We need the iron of a 24 V brake electromagnet. z runs back from the pole face, y up.

- Armature: 68 across, 0.2 in front, notched at 18° and every 60°. Six springs, 4.8 across and 13.2 long as fitted, from z -0.2 to 13, push it off between the notches, on a 60 circle; pull against 315 N.
- Coil on a bobbin: 35.3 bore, 52.1 outside, 22 long.
- Its connector, 4.4 wide, reaches to z 6 at x 6.3, y 28 to 33.
- Three M3 screws from the front, 60 circle, 18/138/258°, entering 9.2.
- Housing: room 70 across, floor at z 28.5, three M3 from behind, 60 circle, 90/210/330°, entering about 6.5.
- Rear bearing: 35 outside, in a 35 seat in that floor, starts at z 30; this part is its front stop.
- The 19 shaft turns inside.

Enclosed and warm, with lining dust. 30,000 a year.

Flux decides this part. The inner pole, 22 to 35 across, has 582 mm². Pulling 315 N takes about 1 T there, which soft S235 carries with room to spare. Behind the coil I leave 5.5 mm, and π × 35 × 5.5 = 605 mm² matches the inner pole, so the back is no bottleneck.

The coil's groove is 35 to 53 across and 23 deep. Six 5 mm pockets, 13 deep, hold the springs in the outer pole, with 1 mm left to the groove. A slot 4.5 wide and 6 deep lets the connector out at the top.

The blank is forged, then turned and milled, and the pole face is ground flat because the gap is only 0.2. Outside it is 68, clear of the housing's room. At the rear a 34.96 pilot enters the bearing's own seat and ends at z 30. It centres the magnet and stops the bearing's outer ring, while its 30 bore stays clear of the inner one. Zinc keeps rust off.

The part in FreeCAD (millimetres):

```python
"""Brake magnet body. z = 0 is the pole face. The pilot at the rear is also the rear bearing's front shoulder."""

import FreeCAD as App
import Part
from FreeCAD import Vector
from math import cos, radians, sin

m3 = 3
pitch = {2: 0.4, 3: 0.5, 4: 0.7}
lead_in = 0.5
slip = 0.04  # play of pilots and registers, off the shaft
rear_bearing, rear_bearing_z = (15, 35, 11, 21.4), 126
brake_at = (6.3, 90.5)
brake_d, brake_bore, screw_circle = 68, 22, 60
yoke_z, floor_z = 96, 124.5
groove_d, groove_depth = (35, 53), 23
lead_angle = 78
lead_slot = (4.5, 6)
spring_pocket = (5, 13)
yoke_pilot_bore = 30
front_thread, rear_thread = 10.5, 8
spring_angles = [lead_angle + 30 + 60 * k for k in range(6)]
spacer_angles = [lead_angle + 60 + 120 * k for k in range(3)]
yoke_angles = (90, 210, 330)
FORWARD = App.Rotation(Vector(1, 0, 0), 180)  # for what is drilled or fitted from the front


def polar(d, angles):
    return [(d / 2 * cos(radians(a)), d / 2 * sin(radians(a))) for a in angles]


def turned(*points):
    """A body of revolution about z through (diameter, z)."""
    profile = [Vector(d / 2, 0, z) for d, z in points]
    face = Part.Face(Part.makePolygon(profile + profile[:1]))
    return face.revolve(Vector(0, 0, 0), Vector(0, 0, 1), 360)


def ring(bore, outside, length):
    return Part.makeCylinder(outside / 2, length).cut(Part.makeCylinder(bore / 2, length))


def tapped_hole(d, depth):
    """Blind, drilled two pitches deeper than its thread; from z = 0 down."""
    core, drilled = d - pitch[d], depth + 2 * pitch[d]
    return turned((0, 0), (d, 0), (d, -depth), (core, -depth), (core, -drilled), (0, -drilled - 0.3 * core))


length, end, pilot = floor_z - yoke_z, rear_bearing_z - yoke_z, rear_bearing[1] - slip
part = turned((brake_bore, 0), (brake_d - 2 * lead_in, 0), (brake_d, lead_in), (brake_d, length - 1), (brake_d - 2, length), (pilot, length), (pilot, end - 0.3),
              (pilot - 0.6, end), (yoke_pilot_bore, end), (yoke_pilot_bore, length), (brake_bore, length))
part = part.cut(ring(*groove_d, groove_depth))
# for the coil's connector
part = part.cut(Part.makeBox(lead_slot[0], brake_d / 4, lead_slot[1],
                             Vector(brake_at[0] - lead_slot[0] / 2, sum(groove_d) / 4, 0)))
for x, y in polar(screw_circle, spring_angles):
    part = part.cut(Part.makeCylinder(spring_pocket[0] / 2, spring_pocket[1], Vector(x, y, 0)))
for x, y in polar(screw_circle, spacer_angles):
    placement = App.Placement(Vector(x, y, 0), FORWARD)
    part = part.cut(tapped_hole(m3, front_thread).transformed(placement.toMatrix()))
for x, y in polar(screw_circle, yoke_angles):
    part = part.cut(tapped_hole(m3, rear_thread).translated(Vector(x, y, length)))

result = part
Part.show(result)
```
